A robotic mower's battery sits in a bay that opens downward, and this part closes it. The bay's mouth is 73 x 138 mm in a flat underside 55 mm above the ground. Four screw points for 4.2 mm screws lie 26.5 mm to either side of the bay's middle and 81 mm toward each end. The 720 g pack, 70 x 135 mm, must rest level with the underside. A foam seal 4.5 mm thick, 84 x 149 mm outside and 5 mm wide, surrounds the mouth and should be squeezed to 3 mm. Seal and pads above the pack push down with up to 220 N together. Wet grass brushes past below; leave at least 35 mm of ground clearance. Owners open it with a screwdriver. Yearly need: 20,000.

The push of the foam decides this part, because the screws are 162 mm apart along its length. I mould it in PP-GF30 as a 3 mm plate of 87 x 176 mm, parted at its inner face.

A 12 mm rim and three lengthwise ribs stand on the outside. They raise the section's stiffness from about 200 to 6,500 mm⁴. Rim and ribs of 7 mm would give only about 2,000 mm⁴; 220 N spread evenly would then bow the middle by about 1 mm and leave the foam there at about 4 mm instead of 3. At 12 mm the bow is about 0.3 mm, and the foam there is squeezed to about 3.3 mm. Creep will add to the bow, so the seal there needs a leak test.

Four 9 mm bosses stand 3 mm above the inner face and meet the underside. They set the foam's squeeze however hard the screws are driven. Five cross ribs of the same height carry the pack level with the bay's mouth. The rim ends 37 mm above the ground.

The model, in CadQuery:

```python
"""Battery hatch. Its ribs carry the gasket's push from end to end.

The ground is z = 0, and the bay's middle is at x = 64.5, y = 0; the hatch's length runs along y.
"""

import math
import cadquery as cq

WALL = 3.0
DRAFT = 1.0
RIB_DRAFT = 0.6
BIG = (4.2, 13, 3.3, 4.7, 9)
SUMP_Z = 55
BAY = (28, 101, -69, 69)
HATCH, HATCH_SCREWS = (21, 108, -88, 88), [(38, 81), (91, 81)]
HATCH_GAP = 3
HATCH_RIB = 12  # at 7 the foam's push would bow the middle by 1 mm


def slope(degrees):
    return math.tan(math.radians(degrees))


def both(points):
    """Each point and its twin across the middle plane."""
    return [(x, side * y) for x, y in points for side in (-1, 1)]


def oblong(width, length, radius=0.0, grow=0.0):
    """A rectangle with round corners, moved outward by grow."""
    sketch = cq.Sketch().rect(width + 2 * grow, length + 2 * grow)
    return sketch.vertices().fillet(radius + grow) if radius else sketch


def prism(x, y, z0, z1, width, length, radius=0.0, grow=0.0, draft=RIB_DRAFT):
    """An oblong about (x, y) at z0, drawn to z1 and narrowing by the draft."""
    start = oblong(width, length, radius, grow)
    end = oblong(width, length, radius, grow - abs(z1 - z0) * slope(draft))
    return (
        cq.Workplane("XY", origin=(x, y, z0))
        .placeSketch(start, end.moved(cq.Location(cq.Vector(0, 0, z1 - z0))))
        .loft(ruled=True)
    )


face = SUMP_Z - HATCH_GAP
low, middle = face - WALL - HATCH_RIB, sum(HATCH[:2]) / 2
width, length = HATCH[1] - HATCH[0], HATCH[3] - HATCH[2]

# plate and rim
rim = prism(middle, 0, face - 1, low, width, length, 8, -0.1).cut(
    prism(middle, 0, face - 1, low, width, length, 8, -2.5, -RIB_DRAFT)
)
hatch = prism(middle, 0, face, face - WALL, width, length, 8, draft=DRAFT).union(rim)

# long ribs
for x in (-16, 0, 16):
    hatch = hatch.union(prism(middle + x, 0, face - 1, low + 0.2, 2.4, length - 2))

# screw pegs
hatch = hatch.union(
    cq.Workplane("XY", origin=(0, 0, face))
    .pushPoints(both(HATCH_SCREWS))
    .circle(BIG[4] / 2)
    .extrude(HATCH_GAP, taper=RIB_DRAFT)
)

# cross ribs
for y in range(-60, 61, 30):
    hatch = hatch.union(prism(middle, y, face, SUMP_Z, BAY[1] - BAY[0] - 6, 2.2))

# screw holes
hatch = (
    hatch.copyWorkplane(cq.Workplane("XY", origin=(0, 0, SUMP_Z)))
    .pushPoints(both(HATCH_SCREWS))
    .hole(BIG[3], 10)
)

result = hatch
```
